Design the piece that joins a drone's motor to the end of its arm and houses the speed controller. The datum is the motor's axis where it crosses the arm's axis.

- Arm: thin aluminium tube, 28 mm outside, ending 53 mm from the motor's axis. It must neither turn nor pull out.
- Motor: 66 mm foot, seated 12 mm above the arm's axis, with a 20 mm spigot 2 mm long and four M3 threads on a 32 mm circle, at 45 degrees to the arm's line. Three 2.3 mm wires rise 23 mm from its axis, on the arm's side.
- Controller: 66 mm round board, upper face 8.6 mm below the arm's axis, with four M2.5 screws at 29.5 mm radius, at 60, 145, 215 and 300 degrees from the outward direction. The screws also hold a 71.6 mm lid, whose upper face lies 11.2 mm below the axis.
- Two 3 mm wires and one of 1.6 mm arrive through the arm.
- A lamp with a 6.9 mm stem faces outward, 3 mm below the axis.
- Thrust 50 N, torque 1.4 N m, outdoors.
- 24,000 a year, one third red.

One casting can be motor seat, housing and tube socket together, and it carries heat away. At 24,000 a year I die-cast it in A380 and paint it.

A cup of 72 mm with 1.8 mm walls surrounds the board. Its 2.5 mm deck has holes for spigot and screws and a slot for the three wires. Four bosses on the wall take the M2.5 screws.

The socket grips 33 mm of tube. It is cast undersize with draft, then bored to 28 mm. A saw cuts a slit only 0.5 mm wide, so the lugs meet before the thin wall yields under the M3 clamp screw. A rivet hole beside the clamp lets one rivet fix the angle and lock the tube.

Between socket and cup a hollow neck, 20 mm outside and about 16 mm inside, passes the wires. There 50 N at 40 mm and the 1.4 N m give 2.4 N m together, on 430 mm³: under 6 MPa. The lamp's 7 mm hole is drilled afterwards.

The model, in CadQuery:

```python
"""Motor mount."""

import math
import cadquery as cq


def cos(angle):
    return math.cos(math.radians(angle))


def sin(angle):
    return math.sin(math.radians(angle))


def tan(angle):
    return math.tan(math.radians(angle))


def polar(angle, along, across=0):
    return along * cos(angle) - across * sin(angle), along * sin(angle) + across * cos(angle)


DRAFT = 1.5
SEAT_DRAFT = 0.7
PITCH = {2.5: 0.45, 3: 0.5}
CLEAR = {3: 3.4}
LUG_GAP = 4.4
SAW_D, SAW_W, SAW_DIP = 32, 0.5, 0.8  # die-cast clamps are sawn, so that their lugs meet before the wall yields
RIVET_HOLE = 3.3
ARM_D = 28
MOUNT_D, MOUNT_TOP, MOUNT_DECK, MOUNT_RIM, MOUNT_WALL = 72, 12, 2.5, -11, 1.8
MOUNT_MOUTH, MOUNT_SEAT, MOUNT_CLAMP, MOUNT_LUG_HALF, MOUNT_SLIT, MOUNT_RIVET = -86, -53, -78, 6, 18, -62
LENS_D, LENS_Z = 7, -3
LID_GAP = 0.2
PAD_T = 1
BOARD_T = 1.6
LID_Z = MOUNT_RIM - LID_GAP
ESC_Z = LID_Z + PAD_T
ESC_SCREWS = [polar(a, 29.5) for a in (60, 145, 215, 300)]
SPIGOT_D = 20
MOTOR_SCREWS = [polar(a, 16) for a in range(45, 360, 90)]
PHASE_R = 23
X, Y, Z = cq.Vector(1, 0, 0), cq.Vector(0, 1, 0), cq.Vector(0, 0, 1)


def hole(at, along, d, depth):
    return dict(at=at, along=along, d=d, depth=depth)


def tapped(at, along, size, depth):
    return dict(at=at, along=along, d=round(size - PITCH[size], 2), depth=depth + 3 * PITCH[size], tap=size, tap_depth=depth)


MOUNT_LUG_Z = -ARM_D / 2 - LUG_GAP
MOUNT_HOLES = [
    *[tapped((*p, ESC_Z + BOARD_T), Z, 2.5, 7) for p in ESC_SCREWS],
    hole((MOUNT_D / 2, 0, LENS_Z), -X, LENS_D, 4),
    hole((MOUNT_CLAMP, -MOUNT_LUG_HALF, MOUNT_LUG_Z), Y, CLEAR[3], MOUNT_LUG_HALF),
    tapped((MOUNT_CLAMP, MOUNT_LUG_HALF, MOUNT_LUG_Z), -Y, 3, 7),
    hole((MOUNT_RIVET, -ARM_D / 2 - MOUNT_WALL, 0), Y, RIVET_HOLE, 4),
]


def flat(z, x=0):
    return cq.Workplane("XY", origin=(x, 0, z))


def rounded(width, height, r):
    return cq.Sketch().rect(width, height).vertices().fillet(r)


def hull(on, *circles):
    """The taut outline round circles (x, y, r), given anticlockwise."""
    corners = []
    for (x0, y0, r0), (x1, y1, r1) in zip(circles, (*circles[1:], circles[0])):
        out = math.degrees(math.atan2(y1 - y0, x1 - x0) - math.acos((r0 - r1) / math.hypot(x1 - x0, y1 - y0)))
        corners.append(((x0 + r0 * cos(out), y0 + r0 * sin(out)), (x1 + r1 * cos(out), y1 + r1 * sin(out))))
    outline = on.moveTo(*corners[0][0])
    for (_, b), (c, _) in zip(corners, (*corners[1:], corners[0])):
        outline = outline.lineTo(*b).tangentArcPoint(c, relative=False)
    return outline.close()


def spun(points, on):
    """Revolves a profile of points (r, z) about the plane's normal."""
    section = cq.Plane(on.origin, on.xDir, -on.yDir)
    return cq.Workplane(section).polyline(points).close().revolve(360, (0, 0, 0), (0, 1, 0))


def drilled(h):
    r, depth = h["d"] / 2, h["depth"]
    mouth = [(h["tap"] / 2, -0.3), (h["tap"] / 2, h["tap_depth"]), (r, h["tap_depth"])] if "tap" in h else [(r, -0.3)]
    return spun([(0, -0.3), *mouth, (r, depth), (0, depth + r / tan(59))], cq.Plane(h["at"], normal=h["along"]))


def mount_room():
    r, height = MOUNT_D / 2 - MOUNT_WALL, MOUNT_TOP - MOUNT_DECK - MOUNT_RIM
    top = MOUNT_RIM + height
    room = spun([(0, MOUNT_RIM), (r, MOUNT_RIM), (r - height * tan(DRAFT), top), (0, top)], cq.Plane.XY())
    return room.faces(">Z").edges().fillet(1)


def mount_core():
    """The cast hole of the socket, with stock for boring, and the cables' way into the cup."""
    return [(0, MOUNT_MOUTH), (ARM_D / 2 + 0.5, MOUNT_MOUTH), (ARM_D / 2 - 0.3, MOUNT_MOUTH + 0.8), (ARM_D / 2 - 1.2, MOUNT_SEAT), (8.2, -41), (7.8, -30), (0, -30)]


def motor_mount_casting():
    r, barrel, axis = MOUNT_D / 2, ARM_D / 2 + MOUNT_WALL, cq.Plane((0, 0, 0), -Z, X)
    cup = spun([(0, MOUNT_RIM), (r - 0.2, MOUNT_RIM), (r, 0), (r - 0.3, MOUNT_TOP - 1.2), (r - 1.5, MOUNT_TOP), (0, MOUNT_TOP)], cq.Plane.XY())
    socket = spun([(0, MOUNT_MOUTH), (barrel, MOUNT_MOUTH), (barrel, MOUNT_SEAT + 1), (10, -40), (9.6, -31), (0, -31)], axis)
    lug = flat(MOUNT_LUG_Z + 6, MOUNT_CLAMP).placeSketch(rounded(9, 2 * MOUNT_LUG_HALF, 1)).extrude(-10, taper=SEAT_DRAFT)
    body = cup.union(socket).union(lug).cut(mount_room())

    height = ESC_Z + BOARD_T - MOUNT_TOP + 2
    within = flat(MOUNT_TOP - 2).circle((MOUNT_D - 1.2) / 2).extrude(height)
    for x, y in ESC_SCREWS:
        boss = hull(flat(MOUNT_TOP - 2), (x, y, 3.2), (x * 1.2, y * 1.2, 3.4)).extrude(height, taper=DRAFT)
        body = body.union(boss.intersect(within))

    body = body.cut(spun(mount_core(), axis))
    spigot = flat(MOUNT_TOP).circle((SPIGOT_D + 0.4) / 2).extrude(-MOUNT_DECK, taper=2)
    screws = flat(MOUNT_TOP).pushPoints(MOTOR_SCREWS).circle((CLEAR[3] + 0.2) / 2).extrude(-MOUNT_DECK, taper=2)
    phases = flat(MOUNT_TOP, -PHASE_R).placeSketch(rounded(8, 14, 3)).extrude(-MOUNT_DECK, taper=2)
    return body.cut(spigot).cut(screws).cut(phases)


bore = cq.Workplane("YZ", origin=(MOUNT_MOUTH, 0, 0)).circle(ARM_D / 2).extrude(MOUNT_SEAT - MOUNT_MOUTH)

# A slitting saw runs in from the socket's mouth
slit = (
    cq.Workplane("XZ", origin=(MOUNT_MOUTH + (MOUNT_SLIT - SAW_D / 2) / 2, 0, SAW_DIP - (ARM_D + SAW_D) / 2))
    .slot2D(MOUNT_SLIT + 1.5 * SAW_D, SAW_D)
    .extrude(SAW_W / 2, both=True)
)

result = motor_mount_casting().cut(bore).cut(slit)
for h in MOUNT_HOLES:
    result = result.cut(drilled(h))
```
